- Holds a safety laser scanner in an opening of a robot's 4 mm floor plate, and keeps spills out of the bay below.
- Datum: the plate's top face and the scanner's upright axis.
- Scanner: 250 g, body 60 mm square, base at −46, four M3 threads on a 44 mm square underneath. It scans at +16; keep 5 mm below that plane.
- Its two leads leave by the corner at (−30, −30), 14 and 24 mm above its base, bend down, and end in M12 plugs.
- Three M5 studs rise from the plate at (20, 45), (−20, 45) and (0, −45). Nuts 2.5 mm high go under and over the cup to level it.
- Scanner and cup must lift out upward, leads attached.
- Moving parts below reach −59; stay above −54.
- 200 a year.

Leads that leave sideways at the bottom and a body that goes in from the top call for an awkward shape. Nylon powder printing makes it in one piece, without a mould that 200 a year wouldn't repay.

The cup is 69 mm square with 2.5 mm walls, which leaves 2 mm round the scanner. Its floor is 4 mm thick and ends at −50.

At the leads' corner a chute 18 mm wide inside runs open from floor to rim, so the scanner is lowered with its leads on. Only its top 16 mm have an outer wall, round which a seal can close in the plate. Below, the corner is open for the leads, so a splash over the rim would run through it, and through the 2 mm round the scanner, into the bay. A collar of closed-cell foam, 8 mm thick, therefore closes both. It is pressed in from above, round the scanner's 59 mm head, and rests on the square body's top at −6; its outer edge is cut 1 mm larger than the inside of cup and chute all round, so that the squeeze also holds it over the chute, where nothing lies under it. It lifts out with scanner and cup.

Three ears, 3 mm thick, reach the studs.  The ears stand 3.5 mm above the plate, which gives the lower nuts 1 mm to move. The rim ends at +6.5, 9.5 mm below the scan plane.

CAD program (CadQuery, mm):

```python
"""Scanner cup. Hangs through the floor plate on three studs: it is levelled, and lifted out with its scanner, from above.

z = 0 is the scanner's base, 46 below the plate's top face. RIM_Z and SCAN_Z are the heights of that face and of the scan plane above the ground.
"""

import cadquery as cq

CLEAR = {3: 3.4, 4: 4.5, 5: 5.5, 6: 6.6, 8: 9}  # clearance holes by screw size
RIM_Z = 204
SCAN_Z = 220
SCANNER_EYE = 62
SCANNER_HOLES = 44
CUP_W = 69
CUP_R = 8
CUP_WALL = 2.5
CUP_FLOOR = 4
CUP_EAR_W = 14
CHUTE_W, CHUTE_REACH, CHUTE_H = 23, 66, 16  # at the cup's corner: the scanner's leads bend down in it, and their M12 plugs pass it
LEVEL_STUDS = [(20, 45), (-20, 45), (0, -45)]
LEVEL_T = 3
LEVEL_GAP = 3.5


def rounded_block(length, width, radius, z, height, x=0):
    return (
        cq.Workplane("XY", origin=(x, 0, z))
        .rect(length, width)
        .extrude(height)
        .edges("|Z")
        .fillet(radius)
    )


def chute(z, height, grow=0):
    reach = CHUTE_REACH + grow
    block = rounded_block(reach, CHUTE_W + 2 * grow, CUP_R + grow, z, height, x=-reach / 2)
    return block.rotate((0, 0, 0), (0, 0, 1), 45)


rim, inside = RIM_Z + LEVEL_GAP - SCAN_Z + SCANNER_EYE, CUP_W - 2 * CUP_WALL
top = rim + LEVEL_T

cup = rounded_block(CUP_W, CUP_W, CUP_R, -CUP_FLOOR, CUP_FLOOR + top)
cup = cup.union(chute(top - CHUTE_H, CHUTE_H))

for x, y in LEVEL_STUDS:
    ear = (
        cq.Workplane("XY", origin=(x, y / 2, rim))
        .slot2D(abs(y) + CUP_EAR_W, CUP_EAR_W, 90)
        .extrude(LEVEL_T)
    )
    cup = cup.union(ear)
studs = cq.Workplane("XY", origin=(0, 0, rim)).pushPoints(LEVEL_STUDS).circle(CLEAR[5] / 2).extrude(LEVEL_T)
cup = cup.cut(studs)

cup = cup.cut(rounded_block(inside, inside, CUP_R - CUP_WALL, 0, top))
cup = cup.cut(chute(0, top, -CUP_WALL))  # open from floor to rim: the scanner is lowered with its leads on, and a foam collar round its head then closes cup and chute

screws = (
    cq.Workplane("XY")
    .rarray(SCANNER_HOLES, SCANNER_HOLES, 2, 2)
    .circle(CLEAR[3] / 2)
    .extrude(-CUP_FLOOR)
)
cup = cup.cut(screws)

result = cup
```
